This shield closes the rear of a servo motor and holds the rear bearing, the brake and the tachometer. Distances run rearward from its joint with the housing.

- Housing: 137 mm square with hollowed corners, bore 124.4 mm; four M6 tie bolts at (±59.5, ±36), heads 10 mm across, on this shield.
- Bearing 20 × 47 × 14, from 4 to 18 mm, held both ways.
- Brake, in front: 110 mm flange, four M5 on a 100 mm circle at 45°, 14 N m.
- Tachometer stator: 70 mm across, 54 mm pilot, seated at 25 mm; three M4 clamp screws on an 81 mm circle.
- Rear cover: bore 111.5 mm, seated at 48 mm, four M4 on a 100 mm circle at 45°.
- 12-pole socket: 23 mm square flange, 14 mm hole, M2.5 screws at ±8.5 mm; 26.5 mm back, 22.5° to the right of the top, seen from the rear.
- Radial load under 250 N. IP65.
- 2,500 a year.

Bearing and tachometer must share one axis and the brake must sit square to it, so their seats are turned on a single A356 gravity die casting.

A 5 mm plate follows the housing's outline and takes the tie bolts. Behind it stands a round neck of 123 mm. The bolt heads reach in to radius 64.5 mm, so the neck clears them by 3 mm. Inside, a 62 mm hub holds the bearing between a shoulder and a circlip groove, and ends at 25 mm as the tachometer's seat.

Four bosses run the full height of the neck. Each takes a brake screw from the front and a cover screw from the rear, so one set serves both. The 7 mm front spigot is held to js6 because it centres the rotor. Both spigots have O-ring grooves.

The neck is cast with a flat pad each side of the top. Only the socket's pad is milled, to 62.2 mm from the axis, which gives its gasket a flat face.

The part in CadQuery (millimetres):

```python
"""Rear shield."""

from math import cos, radians, sin, tan
import cadquery as cq

PITCH = {2.5: 0.45, 3: 0.5, 4: 0.7, 5: 0.8, 6: 1, 8: 1.25}
TAP_DRILL = {2.5: 2.05, 3: 2.5, 4: 3.3, 5: 4.2, 6: 5, 8: 6.8}
CLEARANCE = {2.5: 2.9, 3: 3.4, 4: 4.5, 5: 5.5, 6: 6.6}
CAST_DRAFT, CAST_STOCK = 2, 1.5  # gravity die castings
DIE_DRAFT = 1.5
PLAY = 0.1
SHIELD_PLAY = 0.01  # the two shields centre the rotor, so their spigots are H7/js6
SPIGOT_L, SPIGOT_BORE = 7, 112  # both shields
HOUSING_AT = 17
HOUSING_L = 297
HOLLOW_AT, HOLLOW_R = 45, 12  # the corners are hollowed for the mounting bolts
TIE_X, TIE_Y = 59.5, 36
REAR_BORE = 124.4
BRAKE_THREAD = (5, 10)
SHIELD_AT = HOUSING_AT + HOUSING_L
SHIELD_W, SHIELD_T, NECK_D, NECK_L = 136, 5, 123, 48
PAD_ANGLE, PAD_AT, PAD_W, PAD_R = 22.5, 26.5, 28, 62.2  # a socket pad each side of the top
NECK_BORE, NECK_SPIGOT_D, NECK_SPIGOT_L, NECK_FLOOR = 104, 111.5, 6, 6
BOSS_PCD, BOSS_D, COVER_THREAD = 100, 10, (4, 10)
REAR_BEARING, REAR_BEARING_AT = (20, 47, 14), 318  # 6204, located
HUB_D, HUB_L, TACHO_PILOT_D, TACHO_PILOT_L = 62, 25, 54, 2.5
CLAMP_PCD = 81
CLAMP_THREAD = (4, 7.2)
BORE_CLIP = (47, 49.5, 1.75, 4.4)
CLIP_PLAY = 0.1  # the circlip's groove is so much wider than the ring, which lies on the rear flank
COVER_D = 118
SEAT_FIT = 0.01
FEEDBACK_SCREW = 8.5
FEEDBACK_THREAD = (2.5, 5.5)
FEEDBACK_BORE = 14


def polar(radius, angle):
    return radius * cos(radians(angle)), radius * sin(radians(angle))


def circle_of(pcd, count, start=0):
    return [polar(pcd / 2, start + 360 * k / count) for k in range(count)]


def corners(x, y):
    return [(x, y), (-x, y), (-x, -y), (x, -y)]


def lean(height, angle=CAST_DRAFT):
    return height * tan(radians(angle))


def corner_arc(before, corner, after):
    """Start, middle and end of the radius at a corner (u, v, radius)."""
    p = cq.Vector(*corner[:2])
    a, b = (cq.Vector(*before[:2]) - p).normalized(), (cq.Vector(*after[:2]) - p).normalized()
    angle, radius = a.getAngle(b) / 2, corner[2]
    return p + a * (radius / tan(angle)), p + (a + b).normalized() * (radius * (1 / sin(angle) - 1)), p + b * (radius / tan(angle))


def outline(points, plane="XY"):
    """A closed wire through (u, v) or (u, v, corner radius)."""
    turns = [corner_arc(points[k - 1], p, points[(k + 1) % len(points)]) if len(p) == 3 else (cq.Vector(*p),) for k, p in enumerate(points)]
    path = cq.Workplane(plane).moveTo(turns[0][0].x, turns[0][0].y)
    for k, turn in enumerate(turns):
        if k > 0:
            path = path.lineTo(turn[0].x, turn[0].y)
        if len(turn) == 3:
            path = path.threePointArc(turn[1], turn[2])
    return path.close()


def revolved(points):
    """A round piece, from the (radius, z) points of its half section."""
    return outline(points, "XZ").revolve(360, (0, 0, 0), (0, 1, 0))


def drilled_depth(size, depth):
    return depth + 2 * PITCH[size]


def tapped_holes(plane, points, size, depth):
    """Blind threads at their major diameter, over their tapping holes."""
    core, deep = TAP_DRILL[size] / 2, drilled_depth(size, depth)
    hole = revolved([(0, 0), (size / 2, 0), (size / 2, -depth), (core, -depth), (core, -deep), (0, -deep - lean(core, 20))]).val()
    return cq.Workplane(plane).pushPoints(points).eachpoint(lambda loc: hole.moved(loc), useLocalCoordinates=True)


def rear(z=0):
    """A plane that looks away from the drive end."""
    return cq.Plane(origin=(0, 0, z), xDir=(1, 0, 0), normal=(0, 0, 1))


def front(z=0):
    """A plane that looks toward the drive end, with x as the piece's."""
    return cq.Plane(origin=(0, 0, z), xDir=(1, 0, 0), normal=(0, 0, -1))


def oring_groove(diameter, middle, cord):
    """The groove in a spigot, as (bottom radius, from, to): the cord is squeezed by a fifth."""
    return diameter / 2 - 0.8 * cord, middle - 0.7 * cord, middle + 0.7 * cord


def groove(bottom, start, end, mouth):
    return revolved([(bottom, start), (mouth, start), (mouth, end), (bottom, end)])


TIE_HOLES = corners(TIE_X, TIE_Y)
BOSS_HOLES = circle_of(BOSS_PCD, 4, 45)
CLAMP_HOLES = circle_of(CLAMP_PCD, 3, 90)


def hollowed_square(width, hollow):
    """The body's outline, as (x, y, corner radius) points."""
    side = [(width / 2, -hollow, 0.8), (width / 2, hollow, 0.8), (hollow, hollow, HOLLOW_R)]
    return [(x * c - y * s, x * s + y * c, r) for c, s in ((1, 0), (0, 1), (-1, 0), (0, -1)) for x, y, r in side]


REAR_SPIGOT_R, NECK_SPIGOT_R, NECK_END = (REAR_BORE - SHIELD_PLAY) / 2, (NECK_SPIGOT_D - PLAY) / 2, NECK_L + NECK_SPIGOT_L
REAR_GROOVE, NECK_GROOVE = oring_groove(REAR_BORE, -3.4, 2), oring_groove(NECK_SPIGOT_D, NECK_L + 3, 1.5)
REAR_SEAT_R, REAR_SEAT_FROM, SHIELD_THROAT_R = REAR_BEARING[1] / 2 + SEAT_FIT / 2, REAR_BEARING_AT - SHIELD_AT, 20.5  # H7
BORE_CLIP_AT = REAR_SEAT_FROM + REAR_BEARING[2]
BORE_GROOVE = (BORE_CLIP[1] / 2, BORE_CLIP_AT - CLIP_PLAY, BORE_CLIP_AT + BORE_CLIP[2])
SHIELD_PARTING, NECK_TAPER, NECK_BEVEL, PAD_FACE = 1, 1, 3.5, 16
SHIELD_SPIGOT = [(REAR_SPIGOT_R - 0.6, -SPIGOT_L), (REAR_SPIGOT_R, 0.6 - SPIGOT_L), (REAR_SPIGOT_R, 0)]
SHIELD_RECESS = [(SPIGOT_BORE / 2 + 0.5, -SPIGOT_L), (SPIGOT_BORE / 2, 0.5 - SPIGOT_L), (SPIGOT_BORE / 2, 0)]
SHIELD_NECK = [(NECK_SPIGOT_R - 0.5, NECK_END), (NECK_SPIGOT_R, NECK_END - 0.5), (NECK_SPIGOT_R, NECK_L), (COVER_D / 2, NECK_L), (NECK_D / 2, NECK_L - NECK_BEVEL - 1)]
SHIELD_SEAT = [(TACHO_PILOT_D / 2 + 0.4, HUB_L), (TACHO_PILOT_D / 2, HUB_L - 0.4), (TACHO_PILOT_D / 2, HUB_L - TACHO_PILOT_L - 0.5), (REAR_SEAT_R + 0.5, HUB_L - TACHO_PILOT_L - 0.5),
               (REAR_SEAT_R, HUB_L - TACHO_PILOT_L - 1), (REAR_SEAT_R, REAR_SEAT_FROM), (SHIELD_THROAT_R, REAR_SEAT_FROM), (SHIELD_THROAT_R, 0)]


def pad_plane(side):
    """The face of a socket pad on the neck: x along the motor, z outward. The socket is on side +1."""
    out = cq.Vector(*polar(1, 90 - side * PAD_ANGLE))
    return cq.Plane(origin=out * PAD_R + cq.Vector(0, 0, PAD_AT), xDir=(0, 0, 1), normal=out)


def cast_rear_shield():
    """The casting, with stock on the faces that are turned."""
    s, top = CAST_STOCK, NECK_END + CAST_STOCK
    plate = hollowed_square(SHIELD_W, HOLLOW_AT - 0.3)
    casting = outline(plate, rear(SHIELD_PARTING)).extrude(SHIELD_T - SHIELD_PARTING, taper=CAST_DRAFT)
    casting = casting.union(outline(plate, front(SHIELD_PARTING)).extrude(SHIELD_PARTING + s, taper=CAST_DRAFT))
    # spigot and neck
    casting = casting.union(revolved([
        (0, -SPIGOT_L - s), (REAR_SPIGOT_R + s, -SPIGOT_L - s), (REAR_SPIGOT_R + s + 0.3, 0), (REAR_SPIGOT_R + s + 0.3, SHIELD_T), (NECK_D / 2, SHIELD_T, 1.5),
        (NECK_D / 2 - lean(NECK_L + s - SHIELD_T, NECK_TAPER), NECK_L + s), (NECK_SPIGOT_R + s + 0.3, NECK_L + s), (NECK_SPIGOT_R + s, top), (0, top)]))
    for side, stock in ((1, 1.1), (-1, 0.4)):
        pad = pad_plane(side)
        root, end = SHIELD_T - 1 - PAD_AT, PAD_W / 2
        sections = [outline([(-w, -5), (w, -5), (w, rise, 1), (-w, rise, 1)], cq.Plane(pad.toWorldCoords((x, 0, 0)), pad.yDir, pad.xDir)).val()
                    for x, w, rise in ((root, PAD_W / 2 + 0.6, stock + 0.7), (end, PAD_W / 2, stock))]
        casting = casting.union(cq.Workplane(obj=cq.Solid.makeLoft(sections)))
    # the tachometer's room, round the bearing hub
    casting = casting.cut(revolved([(HUB_D / 2 - 1, top), (HUB_D / 2 + 0.7, NECK_FLOOR, 3), (NECK_BORE / 2 - 1.5, NECK_FLOOR, 3), (NECK_BORE / 2, top)]))
    casting = casting.union(
        cq.Workplane(rear(NECK_FLOOR - 1))
        .polarArray(BOSS_PCD / 2 + 1, 45, 360, 4)
        .slot2D(BOSS_D + 5, BOSS_D + 3)
        .extrude(top - NECK_FLOOR + 1, taper=DIE_DRAFT)
    )
    casting = casting.union(
        cq.Workplane(rear(NECK_FLOOR - 1))
        .polarArray(CLAMP_PCD / 2 - 5, 90, 360, 3)
        .slot2D(20, 10)
        .extrude(HUB_L + s - NECK_FLOOR + 1, taper=CAST_DRAFT)
    )
    return casting.cut(revolved([
        (0, -10), (SPIGOT_BORE / 2 - s + 0.1, -10), (SPIGOT_BORE / 2 - s - 0.3, -s, 1), (SHIELD_THROAT_R - s, -s), (SHIELD_THROAT_R - s - 0.2, SHIELD_PARTING),
        (SHIELD_THROAT_R - s, REAR_SEAT_FROM + s), (REAR_SEAT_R - s - 0.6, REAR_SEAT_FROM + s, 1), (REAR_SEAT_R - s + 0.2, HUB_L + s), (HUB_D / 2 + 1, HUB_L + s),
        (HUB_D / 2 + 1, top), (0, top)]))


shield = (
    cast_rear_shield()
    .cut(revolved([(0, -12), (0, 0), *reversed(SHIELD_RECESS), *SHIELD_SPIGOT, (99, 0), (99, -12)]))
    .cut(revolved([(0, 60), (0, NECK_END), *SHIELD_NECK, (70, SHIELD_NECK[-1][1]), (70, 60)]))
    .cut(revolved([(0, HUB_L), *SHIELD_SEAT, (0, 0)]))
)
for bottom, start, end in (REAR_GROOVE, NECK_GROOVE):
    shield = shield.cut(groove(bottom, start, end, bottom + 2.5))
shield = shield.cut(groove(*BORE_GROOVE, 0))

hub_face = rear(HUB_L)
shield = (
    shield
    .cut(cq.Workplane(hub_face).circle(HUB_D / 2 + 2).extrude(5))
    .cut(cq.Workplane(hub_face).polarArray(CLAMP_PCD / 2 - 5, 90, 360, 3).rect(22, 12).extrude(5))
    .cut(tapped_holes(hub_face, CLAMP_HOLES, *CLAMP_THREAD))
    .cut(cq.Workplane(rear(-10)).pushPoints(TIE_HOLES).circle(CLEARANCE[6] / 2).extrude(30))
    .cut(tapped_holes(front(), BOSS_HOLES, *BRAKE_THREAD))
    .cut(tapped_holes(rear(NECK_END), BOSS_HOLES, *COVER_THREAD))
)

socket = pad_plane(1)
shield = (
    shield
    .cut(cq.Workplane(socket).rect(2 * PAD_FACE, PAD_W + 4).extrude(3))
    .cut(cq.Workplane(socket).circle(FEEDBACK_BORE / 2).extrude(-14))
    .cut(tapped_holes(socket, corners(FEEDBACK_SCREW, FEEDBACK_SCREW), *FEEDBACK_THREAD))
)

result = shield
```
